Two folding blades have to be joined to a drone's motor bell. Datum: the bell's flat top, on the motor's axis.

The bell's top is 15.2 mm across, with two tapped M2 holes 5.5 mm either side of the axis, on which the blades are to pivot. The shaft's head, 2.5 across, stands up 2.7 in the middle. Four 3.5 mm air vents lie on a 10 mm circle, 60° to either side of the line through the screws.

Each blade has an eye 2.6 thick with a 3.7 bore, must swing freely, and hangs down to 2.9 mm below its middle plane; it swings over the bell as it folds. M2 screws with 5 mm heads and 9.5 mm shanks go through the pivots; the bell's threads are 3 mm deep.

At 13,000 rpm each blade pulls outward with 74 N. 120,000 a year, for outdoor use in dry weather.

The two pulls of 74 N are opposite, so the hub should take them against each other and spare the screws. Each blade turns on a journal cast with the hub, 3.6 mm at its root. With the screw's 2.1 mm hole through it, bending is 74 x 1.36 = 101 N mm, or about 25 MPa. Across the middle of the hub, pull and bending together give about 15 MPa.

At 120,000 a year I die-cast it in A380 and drill just the two holes. The journals keep 1° of draft. They are 2.72 high, so a clamped screw head leaves the 2.6 eye 0.12 of play.

The body is a 10 mm disc with a post under each journal, 4.2 high. That puts the blades' lowest edge about 2.6 mm above the bell. The screws then reach 2.6 mm into its threads. A 2.6 mm recess centres the hub on the shaft's head, and two pockets below lie over the vents. Without draft, the casting would shrink tight on the recess's core, so the recess has 1° as well: 2.6 mm across at its roof, and 2.7 at its mouth, 3 mm below.

The model, in CadQuery:

```python
"""Propeller hub."""

import math
import cadquery as cq

BLADE_PIVOT = 5.5
SHAFT_HEAD = 2.5
HUB_D = 10
HUB_H = 4.2
HUB_POST = 5.4
BLADE_JOURNAL = (3.6, 2.72)  # on the hub, which so takes each blade's pull of 74 N against the other's
BLADE_SCREW = {"head": (5, 1.3), "thread": (2, 9.5), "socket": (1.5, 1)}


def rise(length, angle):
    return abs(length) * math.tan(math.radians(angle))


def hub_casting():
    """The blades swing on its two journals; the screws only clamp it to the bell and keep the blades on."""
    journal, high = BLADE_JOURNAL
    pivots = [(BLADE_PIVOT, 0), (-BLADE_PIVOT, 0)]
    hub = (
        cq.Workplane("XZ")
        .polyline([(0, 0), (HUB_D / 2, 0), (HUB_D / 2 - 0.1, HUB_H - 0.2), (0, HUB_H - 0.2)])
        .close()
        .revolve(360, (0, 0, 0), (0, 1, 0))
        .faces(">Z")
        .edges()
        .fillet(0.8)
    )
    for x, y in pivots:
        boss = cq.Workplane("XY", origin=(x, y, 0)).circle(HUB_POST / 2 + rise(HUB_H, 1)).extrude(HUB_H, taper=1)
        pin = cq.Workplane("XY", origin=(x, y, HUB_H)).circle(journal / 2).extrude(high, taper=1)
        hub = hub.union(boss).union(pin)

    # Cored from below, over the bell's vents
    vent = (
        cq.Sketch()
        .polygon([(-2.4, 2.2), (2.4, 2.2), (1.6, 3.7), (-1.6, 3.7), (-2.4, 2.2)])
        .vertices()
        .fillet(0.5)
        .reset()
    )
    core = cq.Workplane("XY").placeSketch(vent).extrude(HUB_H - 1.4, taper=1)
    hub = hub.cut(core).cut(core.mirror("XZ"))

    depth = HUB_H - 1.2
    shaft = cq.Workplane("XY").circle((SHAFT_HEAD + 0.1) / 2 + rise(depth, 1)).extrude(depth, taper=1)
    return hub.cut(shaft)


HUB_HOLE = BLADE_SCREW["thread"][0] + 0.1


def make_propeller_hub():
    holes = (
        cq.Workplane("XY")
        .pushPoints([(BLADE_PIVOT, 0), (-BLADE_PIVOT, 0)])
        .circle(HUB_HOLE / 2)
        .extrude(10, both=True)
    )
    return hub_casting().cut(holes)


result = make_propeller_hub()
```
